In a robot joint, a strain wave gear's fixed spline must be held in an aluminium housing. This part does that, and also centres the motor's carrier. Datum: the housing's deck, z = 0, with the motor above.
- Housing: Ø104 bore above the deck; the deck is free from Ø85 outward. It has eight M4 threads on Ø95 at ±25°, ±70°, ±115° and ±160°; the land between them is free for locating features.
- Spline, below the deck: 10 mm thick, centred in the housing's own Ø85 seat, with sixteen Ø4.5 holes on Ø75 for M4×14 screws from below, and a Ø67.98 pilot that stands 1.2 mm above the deck.
- Motor carrier, on top: a Ø67.98 pilot that reaches 3 mm down, and a flange with holes for the same eight screws, M4×16. The flange is 3.5 mm thick.
- Peak torque from the spline is 200 N m. The carrier must not feel it, as encoders stand on it.
- Both pilots must run true to each other.
- 1,500 a year.

Both pilots are Ø67.98, so one Ø68 H7 bore right through centres spline and carrier on the same surface. The ring is 4.5 mm thick: 1.2 for one pilot, 3 for the other, and 0.3 between them.

I turn it from thick C45 tube. Steel is needed for the sixteen threads, where only 4 mm of each M4 is engaged. At 4.5 N m a screw pulls about 5.6 kN, or 112 MPa over the π × 4 × 4 thread cylinder, which would leave soft aluminium little margin.

The torque leaves through four Ø4 dowels on Ø95, at ±47.5° and ±137.5°, between the carrier's screws. Each carries 200 / (4 × 0.0475) = 1,050 N, 84 MPa in shear. Their holes are reamed together with the housing, so the carrier above sees only the motor's own torque.

The outside is Ø103.4, loose in the Ø104 bore, because the spline does the centring.

CAD program (CadQuery, mm):

```python
"""Large gear ring. The housing's deck, z = 0 in the brief, is at z = 40 here; the motor is above in both."""

import math
import cadquery as cq

EDGE, LEAD_IN = 0.3, 0.5
CLEARANCE = {2: 2.4, 2.5: 2.9, 3: 3.4, 4: 4.5, 6: 6.6, 8: 9}
PIN_GRIP = 0.02
CARRIER_ANGLES = [side * a for a in (25, 70, 115, 160) for side in (1, -1)]  # uneven: the motor's carrier fits one way only
RING_DOWEL_ANGLES = [side * a for a in (47.5, 137.5) for side in (1, -1)]  # between the carrier screws


class LARGE:
    """Base, shoulder and elbow. z runs from the housing's output face to the cap, x toward the branch."""

    bore_d = 104
    gear_top, spline_pilot, spline_pcd, spline_screw = 40, 68, 75, (4, 14)
    gear_ring_t, ring_dowel = 4.5, (4, 10)
    spline_screws = 16
    carrier_pcd, carrier_screw = 95, (4, 16)


def polar(r, angle):
    return r * math.cos(math.radians(angle)), r * math.sin(math.radians(angle))


def circle_of(pcd, angles):
    """Places on a bolt circle."""
    return [polar(pcd / 2, a) for a in angles]


def gear_ring_blank(j):
    """It holds the circular spline in the housing. Its one bore centres the spline from below and the motor carrier from above."""
    d = j.bore_d - 0.6
    inner, outer = cq.selectors.RadiusNthSelector(0), cq.selectors.RadiusNthSelector(-1)
    return (
        cq.Workplane("XY", origin=(0, 0, j.gear_top))
        .circle(d / 2)
        .circle(j.spline_pilot / 2)
        .extrude(j.gear_ring_t)
        .faces("<Z").edges(outer).chamfer(LEAD_IN)
        .faces(">Z").edges(outer).chamfer(EDGE)
        .faces("<Z").edges(inner).chamfer(EDGE)
        .faces(">Z").edges(inner).chamfer(LEAD_IN)
    )


def ring_dowel_places(j):
    """These dowels take the gear's reaction into the housing, so the carrier and the read heads on it feel only the motor's torque."""
    return circle_of(j.carrier_pcd, RING_DOWEL_ANGLES)


j = LARGE

ring = (
    gear_ring_blank(j)
    .faces(">Z")
    .workplane(origin=(0, 0, 0))
    # circular spline screws
    .polarArray(j.spline_pcd / 2, 0, 360, j.spline_screws)
    .hole(j.spline_screw[0])
    # carrier screws
    .pushPoints(circle_of(j.carrier_pcd, CARRIER_ANGLES))
    .hole(CLEARANCE[j.carrier_screw[0]])
    # dowels
    .pushPoints(ring_dowel_places(j))
    .hole(j.ring_dowel[0] - PIN_GRIP)
)

result = ring
```
